Design the piece that turns a small gearmotor's half turn into a 10 mm lift.

Datum: the shaft's axis, and along it the start of the shaft's flats. The shaft is 5 mm thick with two flats 3 mm apart, and ends 6 mm from the datum. Above it a level plastic face, 2.7 mm wide, starts 0.4 mm from the datum. It must rise from 4 to 14 mm above the axis and come down again by its own weight. Seen from the motor, it reaches 3.9 mm to the left of the axis and 8.9 mm to the right.

The load is 2.1 N with friction, and the motor gives 19 N·mm. A fixed wall stands 0.5 to 2.1 mm beyond the shaft's end, 8 mm to each side, its top 1.3 mm below the axis. Use it to stop the motion at both ends, fully up and fully down. No lubrication can be counted on. 100,000 a year.

A round eccentric does this and starts and ends each stroke gently: 9 mm radius and 5 mm throw give 14 mm at the top and 4 mm at the bottom. With friction of 0.2 the torque peaks at 2.1 × 5 + 0.2 × 2.1 × 9 = 14 N·mm, within the motor's 19.

The rim slides dry on plastic, so I choose acetal, injection moulded. The disc is 6 mm long, as the flats are, and is cored 4.4 mm deep from the motor's side. That leaves a 1.6 mm rim and back, and a hub round the shaft. The flatted hole is 0.04 mm under size and presses on.

On the back a 2.4 mm pin stands 5.5 mm from the axis, at right angles to the lobe. It meets the wall's top on one side with the lobe up and on the other with the lobe down, so one pin serves both ends. Seen from the motor with the lobe up, the pin is on the left, so the lobe can only swing down on the right. The contact wanders 5 mm that way, within the face's 8.9 mm; on the left, 3.9 mm would be too short.

The model, in CadQuery:

```python
"""Cam. An eccentric, its lobe toward -y; the pin on its back meets the fixed wall at each end of the half turn.

z runs along the shaft's axis, from 0 at the start of the flats toward the shaft's end; -y is up when the lift is fully up.
"""

import cadquery as cq

THIN = 1.6
SHAFT_D = 5
FLATS = 3
FLATS_L = 6
TIGHT = 0.04
PEG_D = 2.4
THROW = 5
CAM_R = 9
STOP_R = 5.5


def flatted(length, less=0.0):
    """The flatted end of a 24BYJ48 shaft."""
    flats = cq.Workplane("XY").rect(8, FLATS - less).extrude(length)
    return cq.Workplane("XY").circle((SHAFT_D - less) / 2).extrude(length).intersect(flats)


cam = (
    cq.Workplane("XY", origin=(0, -THROW, 0))
    .circle(CAM_R)
    .extrude(FLATS_L)
    .faces("<Z")
    .edges()
    .chamfer(0.3)
)

hub = cq.Workplane("XY").circle(SHAFT_D / 2 + 1.4).extrude(FLATS_L - THIN, taper=-1)
pocket = (
    cq.Workplane("XY", origin=(0, -THROW, 0))
    .circle(CAM_R - THIN)
    .extrude(FLATS_L - THIN, taper=1)
    .cut(hub)
)

cam = (
    cam.cut(pocket)
    .cut(flatted(FLATS_L, TIGHT))
    .edges(cq.selectors.BoxSelector((-3, -2, -0.1), (3, 2, 0.1), boundingbox=True))
    .chamfer(0.3)
)

peg = (
    cq.Workplane("XY", origin=(-STOP_R, 0, FLATS_L))
    .circle(PEG_D / 2)
    .extrude(2.4)
    .faces(">Z")
    .edges()
    .chamfer(0.3)
)

result = cam.union(peg)
```
